Design the front end of a 130 mm square servo motor, 450 a year, which mounts with a 110 mm spigot 5 mm long and four M8 screws on a 145 mm circle, and passes 21.5 N m while carrying the motor's 10 kg. From the mounting face, the shaft's 25 x 52 x 15 mm ball bearing starts at 4 mm, a 25 x 40 x 7 mm lip seal starts 5 mm in front, and the housing starts at 13 mm with a 115 mm bore and four M5 tie screws, 57 and 34 mm off the centre lines. The windings begin at 16 mm and fill the ring between 75 and 107 mm diameter; splashes reach the outside.

The rotor must run true to the housing and to the driven machine, so the bearing seat, the seal seat and both spigots are turned from one side in a single holding. The stock it was held by is then faced away. 6061 is light and machines well.

The bearing seat is 51.99 mm, a light press, and runs from 4 to 19 mm. A lip with a 37 mm bore separates it from the seal. The boss around the bearing is 62 mm across, which keeps it inside the windings' 75 mm.

The rear spigot enters the housing by 4 mm. It is bored to 109 mm and the web behind it stops at 14.5 mm, so the windings have 1 mm of air around them and 1.5 mm in front.

The plate is 13 mm thick at the rim. It takes the tie screws in M5 threads and the mounting screws in 9 mm holes. The spigots have 0.08 mm of play and no O-ring, so the plate's faces toward the housing and the driven machine are closed with anaerobic flange sealant against splashes.

The model, in CadQuery:

```python
"""Motor flange."""

import cadquery as cq

WIDE_SLIP = 0.08
SNUG = 0.01
EDGE, LEAD = 0.5, 1  # broken edges, lead-ins
CLEAR = {3: 3.4, 4: 4.5, 5: 5.5, 6: 6.6, 8: 9, 10: 10.5}
MOTOR_AT = 217
CASE_AT = 230
FRAME = 130
FRAME_CORNER = 165
MOTOR_SPIGOT = 110
MOTOR_SPIGOT_L = 5
MOTOR_PCD = 145
TIE_X = 57
TIE_Y = 34
STATOR = (70, 115, 50)
CASE_SPIGOT_L = 4
CASE_SPIGOT_BORE = 109
FLANGE_WEB = 1.5
FRONT_BEARING, FRONT_BEARING_AT, FRONT_BOSS, FRONT_LIP, MOTOR_SEAL = (25, 52, 15), 221, 62, 37, (25, 40, 7)  # 6205


def half_section(*corners):
    """The section of a turned piece, from its corners: (diameter, z), or (diameter, z, chamfer)."""
    points = [cq.Vector(corner[0] / 2, corner[1]) for corner in corners]
    outline = []
    for i, (corner, point) in enumerate(zip(corners, points)):
        neighbours = points[i - 1], points[(i + 1) % len(points)]
        outline += [point + (n - point).normalized() * corner[2] for n in neighbours] if corner[2:] else [point]
    return cq.Workplane("XZ").polyline(outline).close()


TIE_SPOTS = [(TIE_X, TIE_Y), (-TIE_Y, TIE_X), (-TIE_X, -TIE_Y), (TIE_Y, -TIE_X)]


def motor_flange_section(outside):
    plate, bearing = CASE_AT - MOTOR_AT, FRONT_BEARING_AT - MOTOR_AT
    boss, seal = bearing + FRONT_BEARING[2], MOTOR_SEAL[2] - MOTOR_SPIGOT_L
    return half_section(
        (MOTOR_SPIGOT - WIDE_SLIP, -MOTOR_SPIGOT_L, LEAD), (MOTOR_SPIGOT - WIDE_SLIP, 0), (outside, 0), (outside, plate), (STATOR[1] - WIDE_SLIP, plate),
        (STATOR[1] - WIDE_SLIP, plate + CASE_SPIGOT_L, EDGE), (CASE_SPIGOT_BORE, plate + CASE_SPIGOT_L), (CASE_SPIGOT_BORE, plate + FLANGE_WEB),
        (FRONT_BOSS, plate + FLANGE_WEB), (FRONT_BOSS, boss, EDGE), (FRONT_BEARING[1] - SNUG, boss, EDGE),
        (FRONT_BEARING[1] - SNUG, bearing), (FRONT_LIP, bearing), (FRONT_LIP, seal), (MOTOR_SEAL[1], seal), (MOTOR_SEAL[1], -MOTOR_SPIGOT_L, EDGE))


flange = (
    motor_flange_section(FRAME_CORNER)
    .revolve(360, (0, 0, 0), (0, 1, 0))
    .intersect(cq.Workplane("XY").box(FRAME, FRAME, FRAME))
    .copyWorkplane(cq.Workplane("XY", origin=(0, 0, CASE_AT - MOTOR_AT)))
    .polarArray(MOTOR_PCD / 2, 45, 360, 4)
    .hole(CLEAR[8])
    .pushPoints(TIE_SPOTS)
    .hole(5)
)

result = flange
```
